600,000 clamping screws a year, six for each switch. Fitters tighten them to 1.2 N m from behind, with either a size 1 cross driver or a 0.8 x 4 mm blade.

The screw stands on a fixed copper tongue and lifts a steel cage that grips the wire. Heights are measured rearward from the tongue's rear face, along the screw.

- Cage: M4 x 0.7 thread through two 1.2 mm leaves, 2.6 mm over both. Its rear face lies at 2.9 mm when fully open and at 6.9 mm when shut.
- Plastic shaft behind it: 6.4 mm bore from 7.2 to 11.5 mm, then a lip with a 5.2 mm hole for the driver.

Clamping force is about 1500 N. A screw that is backed right out must not fall out or force the lip; it should turn freely and catch its thread again. It works inside a cabinet.

Cold heading suits a small screw with a formed recess at this volume, and the thread is rolled. The boron steel is hardened and tempered, because the whole clamping force stands on a 3 mm point: 1500 / 7.07 = 212 MPa. Zinc plating protects it from rust.

The shank is 7.7 mm long, so the head stays 0.8 mm clear of the cage when the terminal is shut.

The last 1.7 mm is a plain point, thinner than the thread's core. With the cage fully open, the thread leaves it after 1.2 mm of backing out. The head meets the lip only after 1.4 mm, so the screw turns freely and does not push on the plastic. The point is still in the cage's hole and guides the thread back in.

The head is 6 mm across, which the 5.2 mm hole holds captive, and 2.4 mm high. A cross recess 1.7 mm deep takes the cross driver. The slot for the blade is 1 mm deep and 0.95 mm wide. At 0.8 mm, the width of the cross's arms, it would be no wider than the blade is thick, and the blade might not go in. Plating takes about 0.01 mm, which leaves 0.94 mm; the finished slot must measure between 0.86 and 1.0 mm.

The part in OpenSCAD (millimetres):

```openscad
// Terminal screw. M4 with a plus-minus head; backed right out, it turns freely on its dog point
// z = 0 is the head's underside and z runs rearward; the tongue's rear face is at z = -SCREW_L when the screw stands on it

$fn = 96;
eps = 0.01;

SCREW_D = 4;
SCREW_L = 7.7;
POINT_D = 3;
POINT_L = 1.7;
HEAD_D = 6;
HEAD_H = 2.4;
HEAD_EDGE = 0.3;
DRIVE_W = 0.8;
SLOT_W = 0.95;  // for a blade 0.8 thick; 0.86 to 1.0 after plating
DRIVE_DEPTH = 1;
CROSS_D = 3.8;
CROSS_CORE = 1.8;
CROSS_DEPTH = 1.7;

// Outline of a size 1 cross recess
module cross() {
    square([CROSS_D, DRIVE_W], center = true);
    square([DRIVE_W, CROSS_D], center = true);
    hull() {
        square([CROSS_CORE, DRIVE_W], center = true);
        square([DRIVE_W, CROSS_CORE], center = true);
    }
}

shank = SCREW_D / 2;
point = POINT_D / 2;

module screw() {
    difference() {
        rotate_extrude()
            polygon([
                [0, HEAD_H],
                [HEAD_D / 2 - HEAD_EDGE, HEAD_H],
                [HEAD_D / 2, HEAD_H - HEAD_EDGE],
                [HEAD_D / 2, 0],
                [shank, 0],
                [shank, POINT_L - SCREW_L],
                [point, POINT_L - SCREW_L],
                [point, -SCREW_L],
                [0, -SCREW_L]
            ]);
        translate([0, 0, HEAD_H - CROSS_DEPTH])
            linear_extrude(CROSS_DEPTH + eps)
                cross();
        translate([0, 0, HEAD_H])
            cube([HEAD_D + 1, SLOT_W, 2 * DRIVE_DEPTH], center = true);
    }
}

screw();
```
